- Part of a slipping clutch in a robot joint's brake. It passes spring force to a bronze friction disc and must turn with the shaft collar, not with the disc.
- Collar: 17 across, with two flats 16.2 apart.
- Between the collar's retaining ring and its flange there are 3.9 mm, of which the wave spring takes 1.9 and the disc 1.5.
- The spring bears between 17.4 and 21.4 diameter with up to 300 N. Friction at the disc is 0.10 to 0.14, oiled.
- A 2.5 mm locking pin, centred on the disc's thickness, drops onto the disc, 11 mm from the axis when the disc is centred. The disc's bore has 0.2 play on the collar. The pin overlaps this part's plane and must not touch it.
- Seven in each robot, 10,500 a year.

The stack leaves 0.5 mm, so the part is a thin flat washer. The spring's crests would dig into bronze; hard spring steel spreads them. I cut it by laser from hardened strip, tumble it, because a burr would score the disc, and oil it.

Its outside is 21.4. That covers the spring's whole track and lies 0.3 mm inside the pin's end when all is centred. Washer and disc can each lie 0.1 mm off centre, which leaves 0.1 mm for the cut's tolerance. At 21.6 nothing would be left, and the washer could rub on the pin. The spring has 0.4 play on the collar, so off centre it can overhang the washer by up to 0.3 mm on one side; the rest of its 2 mm width still bears on steel.

The bore copies the collar with 0.2 play: 17.2 round and 16.4 across two flats. One friction face gives at most 0.14 × 300 N × 9.7 mm = 0.41 Nm. The play lets the collar turn 2.4° before the ends of its flats, 8.5 mm from the axis, meet the washer's flats, 8.2 mm from it. They meet √(8.5² − 8.2²) = 2.24 mm from the middles, so each flat carries about 410 / (2 × 2.24) = 92 N. That is modest for hard steel 0.5 thick.

The part in build123d (millimetres):

```python
"""Brake washer."""

from functools import cache
from build123d import *

class CLUTCH:
    """The clutch's sizes."""
    d, flat, outside, play = 17, 8.1, 21.6, 0.2
    start, groove, groove_d, ring, ring_d = 0.4, 0.6, 16.3, 0.55, 20
    spring, strip, washer, flange = 1.9, 0.4, 0.5, 1


@cache
def make_brake_washer():
    """Turns with the collar on its two flats, and keeps the spring's crests off the bronze disc."""
    k = CLUTCH
    with BuildPart() as part:
        with BuildSketch():
            Circle((k.d + k.play) / 2)
            Rectangle(2 * k.flat + k.play, k.outside, mode=Mode.INTERSECT)
        bore = extrude(amount=k.washer, mode=Mode.PRIVATE)
        Cylinder((k.outside - k.play) / 2, k.washer, align=(Align.CENTER, Align.CENTER, Align.MIN))  # as wide as the spring; clears the pin even off centre
        add(bore, mode=Mode.SUBTRACT)
    return part.part


result = make_brake_washer()
```
